Where a robot's moving conduit ends at a plate, the bundle of leads inside it, 29 mm across, has to be held so that the plugs beyond never feel the conduit's pull; allow 50 N along the bundle. The plate has two M3 threads 12 mm apart, 13 mm from the bundle's surface, and a cable tie 4.8 mm wide goes round the bundle 12 mm from the plate's face. It works indoors, at both ends of the conduit, which makes 800 a year.

A tie needs something upright beside the bundle, and the threads lie flat beside it, so the piece is a plain angle: 2 mm DC01 sheet, cut by laser and bent once, with legs of 20 mm.

Its outer face touches the bundle. Two notches, 5.8 mm high and centred 12 mm up, narrow the 24 mm width to a waist of 20 mm. The 4.8 mm tie drops into them and cannot slide off when the conduit pulls.

Taken on the bundle's axis, the 50 N act 27.5 mm from the screws, a moment of 1,375 N mm. At the screw line two 3.4 mm holes leave 17.2 mm of width, so the stress is 1375 / (17.2 × 2² / 6) = 120 MPa, still under the 140 MPa or more at which DC01 yields.

The part in CadQuery (millimetres):

```python
"""Harness bracket."""

import cadquery as cq

CLEARANCE = {3: 3.4, 4: 4.5, 5: 5.5, 6: 6.6}

BRACKET_HALF, BRACKET_FOOT, BRACKET_H, BRACKET_T, BRACKET_NOTCH, TIE_Z, TIE_W = 12, 20, 20, 2, 2, 12, 4.8  # the harness is tied at both ends of the conduit
BRACKET_SCREWS = [(-13, k * 6) for k in (1, -1)]


def angle_section(foot, height, t):
    """A sheet bent up at an inner radius of its thickness; the outer faces meet at the origin, and the foot runs toward -x."""
    return (
        cq.Workplane("XZ")
        .moveTo(-foot, 0)
        .lineTo(-2 * t, 0)
        .tangentArcPoint((0, 2 * t), relative=False)
        .lineTo(0, height)
        .lineTo(-t, height)
        .lineTo(-t, 2 * t)
        .tangentArcPoint((-2 * t, t), relative=False)
        .lineTo(-foot, t)
        .close()
    )


notches = (
    cq.Workplane("XY", origin=(0, 0, TIE_Z))
    .pushPoints([(0, k * BRACKET_HALF) for k in (1, -1)])
    .box(3 * BRACKET_T, 2 * BRACKET_NOTCH, TIE_W + 1)
)

bracket = (
    angle_section(BRACKET_FOOT, BRACKET_H, BRACKET_T)
    .extrude(BRACKET_HALF, both=True)
    .cut(notches)
    .copyWorkplane(cq.Workplane("XY", origin=(0, 0, BRACKET_T)))
    .pushPoints(BRACKET_SCREWS)
    .hole(CLEARANCE[3])
)

result = bracket
```
